Job: close the robot's side of a motor wheel, carry its main bearing and shaft seal, and hold the brake drum's steel liner. It rotates; the axle doesn't.

Interfaces, z from the wheel's middle plane toward the robot:
- rim bore 248 mm, seat face at z = 20, ten M5 threads on a 268 mm circle
- bearing 6205 (25 × 52 × 15), from z = 24 to 39
- shaft seal 35 × 45 × 7, from z = 43.5 to 50.5, on a 35 mm sleeve
- drum liner, 110 mm bore, 118.1 mm outside, from z = 47 to 72.5
- fixed brake plate: face at z = 73.5, with a surrounding rim of 132 mm bore from z = 68.5
- motor parts reach z = 29.6 inside; the rotor ring, right behind the spigot, ends at z = 15.5

Loads: about 650 N radial and 138 N axial at the bearing, and 25 N m of braking. Wet grit outside. 200 pieces a year.

Three round features must share one axis: bearing, seal and drum. Putting them in one A356 sand casting leaves only the steel liner's press joint that could sit askew, and saves a separate drum. The liner is therefore bored to its 110 mm after pressing, with the cover centred on its bearing seat.

The bore steps down outward. The bearing's 52 mm seat ends on a shoulder at z = 39. Behind it lies the 45 mm seal bore, closed by a 2 mm lip with a 38 mm opening. The seal therefore goes in first, from the motor's side, and then the bearing.

The bearing's seat is 51.988 mm, 0.012 mm tight, and that alone doesn't hold the ring. Warm aluminium grows away from steel by 52 × 0.0000095 = 0.0005 mm per kelvin, so the grip is gone about 24 K above room temperature, and the turning outer ring would creep and wear its seat. So it is pressed in with medium-strength retaining compound, on degreased metal. Even the whole 650 N, taken as shear over about 14 mm of seat, π × 52 × 14 = 2290 mm², is only 0.3 N/mm², and such compounds hold several. The compound is brushed on the ring, not in the bore, so that the surplus is wiped off on the motor's side, away from the seal. A worn bearing then needs heat and a puller to come out, and the seal is replaced with it.

Aluminium would wear under brake linings, hence the steel liner. Its seat is 118 mm, 0.1 mm tight, with a step at z = 47. About 6 mm of casting surrounds it. The drum ends 1 mm before the brake plate and reaches 4 mm into the plate's rim, which keeps out coarse splash.

A 247.94 mm spigot centres the cover. Ten M5 screws share 25/0.134 = 187 N of braking force. Six inner ribs stiffen the wall and stay about 3 mm clear of the motor.

CAD program (CadQuery, mm):

```python
"""Inner cover, about the wheel's axis. z = 0 is the wheel's middle plane, and +z points toward the robot.

The negative heights below are measured the other way, so the code turns their sign."""

import math
import cadquery as cq

CLEAR = {3: 3.4, 4: 4.5, 5: 5.5, 6: 6.6}  # clearance drills
LEAD = 0.6  # lead-in chamfers
BODY_HALF, SPIGOT_Z = 20, 16  # the rim's face that the cover seats on, and the spigot's end
STEP_R = 124
COVER_R = 139.5
COVER_Z = 25
BOLT_R = 134
BOLTS = 10
COVER_FOOT, COVER_WALL_R, COVER_FACE, COVER_ROOM, RIBS = (128, 27), 123, 43, (119, 38.5), 6
BEAD_RING = (104.5, 110)
BEAD_TOP = 46
BEARING_Z = 24
BEARING_BOSS_R = 32
BEARING_FIT = 0.006  # tight on the radius; the ring goes in with retaining compound, as the grip is lost when warm
B6205 = (25, 52, 15, 33.6, 43.4)
SEAL = (35, 45, 7)
SEAL_Z, SEAL_LIP = -50.5, (19, -52.5)
DRUM_R, DRUM_Z, LINER_R, LINER_Z = 65, -72.5, (55, 59), -47  # 110 mm brake drum


def polar(radius, angle):
    return radius * math.cos(math.radians(angle)), radius * math.sin(math.radians(angle))


def ring(points):
    """A section to revolve about z, from (r, z) corners. A third number rounds that corner."""
    corners = [p[:2] for p in points]
    section = cq.Sketch().polygon(corners + corners[:1])
    for r, z, radius in [p for p in points if len(p) > 2]:
        section = section.reset().vertices(cq.selectors.NearestToPointSelector((r, z, 0))).fillet(radius)
    return section.reset()


BOLT_PLACES = [polar(BOLT_R, (k + 0.5) * 360 / BOLTS) for k in range(BOLTS)]


def cover_section(spigot):
    """The part of the section from the bead's inner foot round the flange to the bearing boss."""
    room_r, room_z = COVER_ROOM
    return [(BEAD_RING[0] - 1, COVER_FACE, 2), (BEAD_RING[0], BEAD_TOP), (BEAD_RING[1], BEAD_TOP), (BEAD_RING[1] + 1, COVER_FACE, 2), (COVER_WALL_R, COVER_FACE, 6),
            (COVER_WALL_R + 2.5, COVER_FOOT[1], 2), COVER_FOOT, (COVER_FOOT[0], COVER_Z), (COVER_R - LEAD, COVER_Z), (COVER_R, COVER_Z - LEAD), (COVER_R, BODY_HALF),
            (spigot, BODY_HALF), (spigot, SPIGOT_Z + LEAD), (spigot - LEAD, SPIGOT_Z), (room_r + 0.5, SPIGOT_Z), (room_r - 1, room_z, 4),
            (BEARING_BOSS_R + 1, room_z, 3), (BEARING_BOSS_R, BEARING_Z)]


def cover_ribs():
    floor = COVER_ROOM[1]
    half = [(6, floor + 1), (6, floor + 0.1), (2.7, floor + 0.1, 2.5), (2.2, floor - 6, 1)]
    rib = (
        cq.Workplane("XZ", origin=(0, BEARING_BOSS_R - 2, 0))
        .placeSketch(ring(half + [(-x, *rest) for x, *rest in half[::-1]]))
        .extrude -(0) if False else
        cq.Workplane("XZ", origin=(0, BEARING_BOSS_R - 2, 0))
        .placeSketch(ring(half + [(-x, *rest) for x, *rest in half[::-1]]))
        .extrude(-(COVER_ROOM[0] - BEARING_BOSS_R + 4))
    )
    return [rib.val().moved(cq.Location((0, 0, 0), (0, 0, 1), k * 360 / RIBS)) for k in range(RIBS)]


SPIGOT_PLAY = 0.03
INNER_BORE = [(B6205[1] / 2 + LEAD, BEARING_Z), (B6205[1] / 2 - BEARING_FIT, BEARING_Z + LEAD), (B6205[1] / 2 - BEARING_FIT, BEARING_Z + B6205[2]), (SEAL[1] / 2 + LEAD, BEARING_Z + B6205[2]),
              (SEAL[1] / 2, BEARING_Z + B6205[2] + 1.2), (SEAL[1] / 2, -SEAL_Z), (SEAL_LIP[0], -SEAL_Z), (SEAL_LIP[0], -SEAL_LIP[1])]
INNER_DRUM = [(BEARING_BOSS_R - 4, -SEAL_LIP[1]), (BEARING_BOSS_R - 1, COVER_FACE + 1, 2), (LINER_R[0] + 1, COVER_FACE + 1, 2), (LINER_R[0] + 1.3, -LINER_Z), (LINER_R[1], -LINER_Z),
              (LINER_R[1], -DRUM_Z - LEAD), (LINER_R[1] + LEAD, -DRUM_Z), (DRUM_R - 0.5, -DRUM_Z), (DRUM_R + 1, COVER_FACE, 4)]

ribs = cover_ribs()
cover = (
    cq.Workplane("XZ")
    .placeSketch(ring(INNER_DRUM + cover_section(STEP_R - SPIGOT_PLAY) + INNER_BORE))
    .revolve(360, (0, 0, 0), (0, 1, 0))
    .union(cq.Workplane().newObject(ribs))
)

bolt_holes = (
    cq.Workplane("XY", origin=(0, 0, BODY_HALF))
    .pushPoints(BOLT_PLACES)
    .circle(CLEAR[5] / 2)
    .extrude(COVER_Z - BODY_HALF)
)

result = cover.cut(bolt_holes)
```
